A hydraulic cylinder straightens the knee of a load-carrying exoskeleton by pushing. Its pins are 267 mm apart when it is drawn in and 410 mm when it is out. Design the rod between its piston and its eye. Both have M8 × 1 threads, and with the cylinder drawn in their faces stand 59 and 247 mm from the anchor pin. The gland, through which the rod slides, ends 241 mm from that pin. The piston side must not leak along its thread; a 1 mm O-ring may be used there, for which the piston has a smooth bore, 8.1 mm wide and 2 mm deep, ahead of its thread. The rod pushes with up to 5.0 kN when a landing shuts the oil in, and pulls with 3.3 kN. It slides through standard seals, which come for rods of 8, 10 and 12 mm, and is out in dust and rain. The shop needs 40 a year.

Buckling decides the diameter. Counted as a plain 10 mm steel rod over the full 410 mm, it holds about 5.9 kN, more than the 5.0 kN push. The barrel stiffens half of that length, so the true figure is higher. An 8 mm rod on the same count holds 2.4 kN.

The faces fix 188 mm between shoulders. The push goes through these shoulders, and the M8 × 1 studs, 10 mm long, carry the pull. At the 6.5 mm neck that is 3.3 kN on 33 mm², or 100 MPa. The neck at the piston also seats the O-ring.

It is turned from 42CrMo4 and ground, with 0.05 mm on the diameter left for hard chrome, which resists grit and keeps the seals tight. Two flats at the eye's end, 9 mm apart and 5 mm long, let a spanner hold the rod without touching its sliding face.

The model, in CadQuery:

```python
"""Knee rod. z runs toward the eye from the shoulder at the piston, which is 59 from the anchor pin when the cylinder is drawn in."""

import math
import cadquery as cq

THIGH = 430
KNEE_RANGE = (0, 121)
SIDES = (-1, 1)

ROD, STUD, EYE_L = 10, 8, 20
NOSE = 16
CAP_L = 29
PISTON_L = 13
ROD_UNDER = 0.05
ROD_EDGE = 0.3
ROD_FLAT = 0.5
ROD_FLAT_L = 5
STUD_L, STUD_NECK, STUD_NECK_L = 10, 1.5, 2  # a 1 mm O-ring on the stud's neck shuts the way through the piston
PISTON_HOME = CAP_L + NOSE + 1 + PISTON_L  # the rod's shoulder when it is drawn in
KNEE_CRANK, KNEE_ANCHOR = (31, -76), (71, -98)


def knee_pin(flexion):
    angle = math.atan2(KNEE_CRANK[1], KNEE_CRANK[0]) + math.radians(flexion)
    radius = math.hypot(*KNEE_CRANK)
    return radius * math.cos(angle), radius * math.sin(angle) - THIGH


ROD_L = round(math.dist(KNEE_ANCHOR, knee_pin(KNEE_RANGE[1]))) - EYE_L - PISTON_HOME

# half profile of one end as (radius, z outward from the shoulder)
rod_r = (ROD - ROD_UNDER) / 2
stud_r = STUD / 2
neck_r = (STUD - STUD_NECK) / 2
stud = [
    (rod_r, -ROD_EDGE),
    (rod_r - ROD_EDGE, 0),
    (neck_r, 0),
    (neck_r, STUD_NECK_L),
    (stud_r - 0.6, STUD_NECK_L),
    (stud_r, STUD_NECK_L + 0.6),
    (stud_r, STUD_L - 0.7),
    (stud_r - 0.7, STUD_L),
    (0, STUD_L),
]

rod = (
    cq.Workplane("XZ")
    .polyline([(r, -z) for r, z in reversed(stud)] + [(r, ROD_L + z) for r, z in stud])
    .close()
    .revolve(360, (0, 0), (0, 1))
)

# spanner flats at the eye end
flats = (
    cq.Workplane("XY", origin=(0, 0, ROD_L - ROD_FLAT_L))
    .pushPoints([(s * (ROD / 2 - ROD_FLAT + 5), 0) for s in SIDES])
    .rect(10, 20)
    .extrude(ROD_FLAT_L + 1)
)

result = rod.cut(flats)
```
